This shaft carries a small hoist's drum and takes its torque from a gear inside the gearbox. Heights are from the cover's outer face, up positive. The drum's hub needs 8 mm, 7 across a flat 19 long, with the tip at +26. An 8 mm bush runs from −5.2 to +2.3. A 6 mm bush runs from −26 to −32 over a pocket floor at −32.5, with a 0.5 mm shim on top of it. The gear is 10 long with an 8 mm bore and a way for a 2 x 2 x 8 key. It slides on from below, must sit with its top at −6.4, and must stay there. A worm's end stands 8 mm from the axis at −17.5. Worst loads are 2.9 N m and 60 N sideways at +16.5. End play is 0.2 mm, and 20,000 are needed a year.

Both ends run in plain bushes and the top is exposed, so I choose stainless 420, turned, hardened and ground on its running faces.

One collar, 10 mm across and 1 thick, does two jobs. Its upper face lies 0.2 mm under the upper bush, which gives the end play, and its lower face stops the gear at −6.4. Below the gear a groove of 7.6 mm takes a circlip, with 0.2 mm left for scatter in the gear's length. A press fit would save the clip, but the gear has to slide on over its key.

The keyway is 1.2 mm deep. At 2.9 N m its flank sees 2,900/3.3 = 880 N over 1.06 × 6 mm, about 140 MPa. Bending at the upper bush is only 60 × 18 N mm on 8 mm, 22 MPa. The lower end steps down to 6 mm, and that shoulder rests on the shim.

CAD program (build123d, mm):

```python
"""Output shaft. The gear slides on: the key carries its torque, and it lies between collar and circlip."""

from build123d import *

LEAD_IN = 0.3
RUN = 0.03
SLIP = 0.02
GEAR_W = 4.5
GEAR_HUB_L = 5.5
KEY_W = 2
KEY_L = 8
KEY_SEAT = 1.2
SHIM_T, END_PLAY = 0.5, 0.2  # DIN 988; the play is set with shims of 0.3 to 0.7
SHAFT_D, SHAFT_H, FLAT_ACROSS, FLAT_L, TIP_CHAMFER = 8, 26, 7, 19, 0.4
COLLAR_D, COLLAR_T, JOURNAL_D, JOURNAL_L = 10, 1, 6, 6.3
CLIP8_GROOVE = 7.6
CLIP8_SLOT = 0.9
CLIP8_GAP = 0.2  # for the scatter of the sintered gear's length
UPPER_FLANGE_T = 1
UPPER_SEAT = -4.2
LOWER_FLANGE_T = 2
LOWER_SEAT = -28
COLLAR_Z = UPPER_SEAT - UPPER_FLANGE_T - END_PLAY
GEAR_Z = COLLAR_Z - COLLAR_T
CLIP8_Z = GEAR_Z - GEAR_W - GEAR_HUB_L - CLIP8_GAP
KEY_Z = GEAR_Z - (GEAR_W + GEAR_HUB_L) / 2
SHOULDER_Z = LOWER_SEAT + LOWER_FLANGE_T + SHIM_T
FLAT_AT = FLAT_ACROSS - SHAFT_D / 2


def half_section(*corners):
    """A turned outline from (diameter, z) or (diameter, z, radius) corners, to be revolved about z."""
    with BuildSketch(Plane.XZ) as section:
        with BuildLine():
            Polyline([(d / 2, z) for d, z, *_ in corners], close=True)
        make_face()
        for d, z, radius in (corner for corner in corners if len(corner) == 3):
            fillet(section.vertices().sort_by_distance((d / 2, z))[0], radius)
    return section.sketch


def make_gear_key():
    with BuildPart() as key:
        with BuildSketch(Plane.XZ):
            SlotOverall(KEY_L, KEY_W, rotation=90)
        extrude(amount=KEY_W)
    return key.part


run_d, seat_d, journal_d = SHAFT_D - RUN, SHAFT_D - SLIP, JOURNAL_D - RUN
foot = SHOULDER_Z - JOURNAL_L
with BuildPart() as shaft:
    revolve(half_section((0, SHAFT_H), (run_d - 2 * TIP_CHAMFER, SHAFT_H), (run_d, SHAFT_H - TIP_CHAMFER), (run_d, COLLAR_Z),
                         (COLLAR_D, COLLAR_Z), (COLLAR_D, GEAR_Z), (seat_d, GEAR_Z), (seat_d, CLIP8_Z),
                         (CLIP8_GROOVE, CLIP8_Z), (CLIP8_GROOVE, CLIP8_Z - CLIP8_SLOT), (run_d, CLIP8_Z - CLIP8_SLOT),
                         (run_d, SHOULDER_Z + LEAD_IN), (run_d - 2 * LEAD_IN, SHOULDER_Z), (journal_d, SHOULDER_Z),
                         (journal_d, foot + TIP_CHAMFER), (journal_d - 2 * TIP_CHAMFER, foot), (0, foot)), Axis.Z)
    with Locations((0, -FLAT_AT, SHAFT_H)):
        Box(COLLAR_D, COLLAR_D, FLAT_L, align=(Align.CENTER, Align.MAX, Align.MAX), mode=Mode.SUBTRACT)
    with Locations((0, KEY_SEAT - SHAFT_D / 2, KEY_Z)):
        add(make_gear_key(), mode=Mode.SUBTRACT)

result = shaft.part
```
